A motor's cooling fan, 1.9 kg, hangs at the rear in a shell that leads its air forward. Datum: the motor housing's rear end, z rearward, y up.

- Outline flush with the air covers ahead: 260 mm across flats, 317 mm across the cut corners, radius 28 mm.
- The rear shield's ears reach x, y = ±128.3; M6 threads enter from both sides at y = ±46, z = 8.
- Baffle and grille are welded inside, at z = 186 and at z = 234 to 237.
- An encoder socket, 31 mm over its corners, already stands through the top at z = 60 when the cowl slides on from behind.
- On top at z = 218: a socket box on two M4 fixings at x = ±22, with a 14 mm hexagon gland hanging below it.
- Splash water; 2,000 a year.

The shell is one strip of 1.5 mm DC01, laser-cut flat, rolled at its eight corners and welded along a seam at the bottom. At this volume a drawing tool isn't needed, and steel welds easily to baffle and grille. Powder coat protects it from splash water.

With 1.5 mm of wall the inside is 257 mm across, 0.2 mm a side over the shield's ears, so the screws pull it down without bending it. The length is 240 mm, which sets the grille 3 mm inside the rear edge.

The socket is in place first, so a round hole won't do. A slot 34 mm wide runs in from the front edge to z = 77 and passes the socket with over 1 mm on each side.

The top needs just three more holes: 20 mm for the gland, which passes the whole hexagon, and two of 5.4 mm for M4 clinch nuts, since 1.5 mm sheet is too thin for threads.

CAD program (CadQuery, mm):

```python
"""Fan cowl."""

import cadquery as cq

CLEARANCE = {3: 3.4, 4: 4.5, 5: 5.5, 6: 6.6, 8: 9.0, 12: 13.5}
FLANGE = 260
HOUSING_AT, HOUSING_L = 52, 588
HOUSING_END_AT = HOUSING_AT + HOUSING_L
RIB_X = 46
REAR_T = 16
ENCODER_SOCKET_AT = 700
ENCODER_SOCKET_SEAT_D = 32
COVER_CORNERS = 317
COVER_ROUND = 28
COWL_L, COWL_T, COWL_SEAM = 240, 1.5, 0.2
COWL_SCREW_AT = HOUSING_END_AT + REAR_T / 2
FAN_BOX_SCREW_X = 22
GLAND_HOLE = 20
CLINCH_HOLE = 5.4
FAN_SOCKET_AT = 858


def body(length, inset=0.0):
    """The rounded octagon of covers and cowl."""
    flats = FLANGE - 2 * inset
    corners = COVER_CORNERS - 2 * inset
    diamond = cq.Workplane("XY").rect(corners, corners).extrude(length).rotate((0, 0, 0), (0, 0, 1), 45)
    return (
        cq.Workplane("XY")
        .rect(flats, flats)
        .extrude(length)
        .intersect(diamond)
        .edges("|Z")
        .fillet(COVER_ROUND - inset)
    )


def cowl_top_cuts():
    """The holes for the fan box, and the slot in which the cowl slides over the encoder's socket; Y runs from the cowl's front edge."""
    slot_w = ENCODER_SOCKET_SEAT_D + 2
    fan_y = FAN_SOCKET_AT - HOUSING_END_AT
    return (
        cq.Workplane("XZ", origin=(0, FLANGE / 2, 0))
        .slot2D(2 * (ENCODER_SOCKET_AT - HOUSING_END_AT) + slot_w, slot_w, 90)
        .pushPoints([(0, fan_y)])
        .circle(GLAND_HOLE / 2)
        .pushPoints([(-FAN_BOX_SCREW_X, fan_y), (FAN_BOX_SCREW_X, fan_y)])
        .circle(CLINCH_HOLE / 2)
        .extrude(COWL_T)
    )


seam = cq.Workplane("XY", origin=(0, -FLANGE / 2, 0)).rect(COWL_SEAM, FLANGE).extrude(COWL_L)  # welded seam
screw_holes = (
    cq.Workplane("YZ")
    .pushPoints([(y, COWL_SCREW_AT - HOUSING_END_AT) for y in (-RIB_X, RIB_X)])
    .circle(CLEARANCE[6] / 2)
    .extrude(FLANGE, both=True)
)

cowl = body(COWL_L).cut(body(COWL_L, COWL_T)).cut(seam).cut(screw_holes).cut(cowl_top_cuts())

result = cowl
```
